When a robot's winch reverses, its cords can go slack and jump off their pulleys. Design the part that keeps a cord in its groove. Positions are in mm along the pulley's rod, from a fixed block beside the part.

- The rod is 8 across and fixed. The part sits on it and must not turn, but its angle is set at assembly.
- The pulley lies at 15.2 to 22.2, 28 across, with a groove in its middle. It turns freely.
- The cord is 1.2 thick and wraps 115 to 145° of the pulley. It leaves along tangents to a circle of 25.2, and nothing may rub it there.
- A wall stands at 22.4.
- At two of the four places a sliding plate passes beside the rod, at 9.4 to 12.4. Its edge comes within 8.5 of the rod's axis.
- The part also holds the pulley's place along the rod.
- Four are needed a year; the load is only a slack cord.

A thin rim has to hang over a turning pulley, with a hub beside it and only part of a circle closed. Turning can't leave a part circle, and milling needs several set-ups. Nylon powder prints it whole, without supports, and PA12 is tough at this wall.

The rim's inside lies 14.4 mm from the axis, 0.4 outside the pulley. The cord is three times as thick and can't get through. The rim spans 150°, centred on the wrap. The cord's outer side crosses the rim's inner radius 24° beyond its tangent point. At 115° of wrap the rim ends 17.5° beyond that point, so the cord passes the rim's ends with 6° to spare.

A 12 mm neck and a 2 mm disc carry the rim and stop the pulley sideways. The neck leaves 2.5 mm to the sliding plate's edge. The hub, 18 mm across, has a flat with a hole for an M3 threaded insert. A screw there presses on the rod and fixes the angle.

The model, in CadQuery:

```python
"""Cord keeper. z runs along the rod from the hub's end, which stands 0.1 from the fixed block; x points to the middle of the rim."""

import cadquery as cq

SHEET = 2
INSERT_D = 4
EDGE = 0.3
SADDLE_D = 32
ROD_BORE = 8.2
PULLEY_D = 28
PULLEY_W = 7
KEEPER_GAP = 0.4
KEEPER_ARC = 150
KEEPER_HUB = (18, 8)
KEEPER_FLAT = 8.5
SLEEVE_D = 12
SLEEVE_L = 15

hub_r, hub_end = KEEPER_HUB[0] / 2, KEEPER_HUB[1]
saddle_r, saddle_start = SADDLE_D / 2, SLEEVE_L - SHEET
bore_r = ROD_BORE / 2
rim_r = PULLEY_D / 2 + KEEPER_GAP

# hub, sleeve and saddle; outer corners are chamfered and the bore has a lead-in at both ends
body = (
    cq.Workplane("XZ")
    .polyline(
        [
            (hub_r - EDGE, 0),
            (hub_r, EDGE),
            (hub_r, hub_end - EDGE),
            (hub_r - EDGE, hub_end),
            (SLEEVE_D / 2, hub_end),
            (SLEEVE_D / 2, saddle_start),
            (saddle_r - EDGE, saddle_start),
            (saddle_r, saddle_start + EDGE),
            (saddle_r, SLEEVE_L - EDGE),
            (saddle_r - EDGE, SLEEVE_L),
            (bore_r + EDGE, SLEEVE_L),
            (bore_r, SLEEVE_L - EDGE),
            (bore_r, EDGE),
            (bore_r + EDGE, 0),
        ]
    )
    .close()
    .revolve(360, (0, 0), (0, 1))
)

rim = (
    cq.Workplane("XZ")
    .moveTo(rim_r, SLEEVE_L - 1)
    .rect(saddle_r - rim_r, PULLEY_W + 0.5, centered=False)
    .revolve(KEEPER_ARC, (0, 0), (0, 1))
    .rotate((0, 0, 0), (0, 0, 1), -KEEPER_ARC / 2)
)

flat = cq.Workplane("XY", origin=(KEEPER_FLAT, 0, 0)).box(
    KEEPER_HUB[0], *KEEPER_HUB, centered=(False, True, False)
)

insert_hole = (
    cq.Workplane("YZ", origin=(KEEPER_FLAT, 0, KEEPER_HUB[1] / 2))
    .circle(INSERT_D / 2)
    .extrude(-KEEPER_FLAT)
)

result = body.union(rim).cut(flat).cut(insert_hole)
```
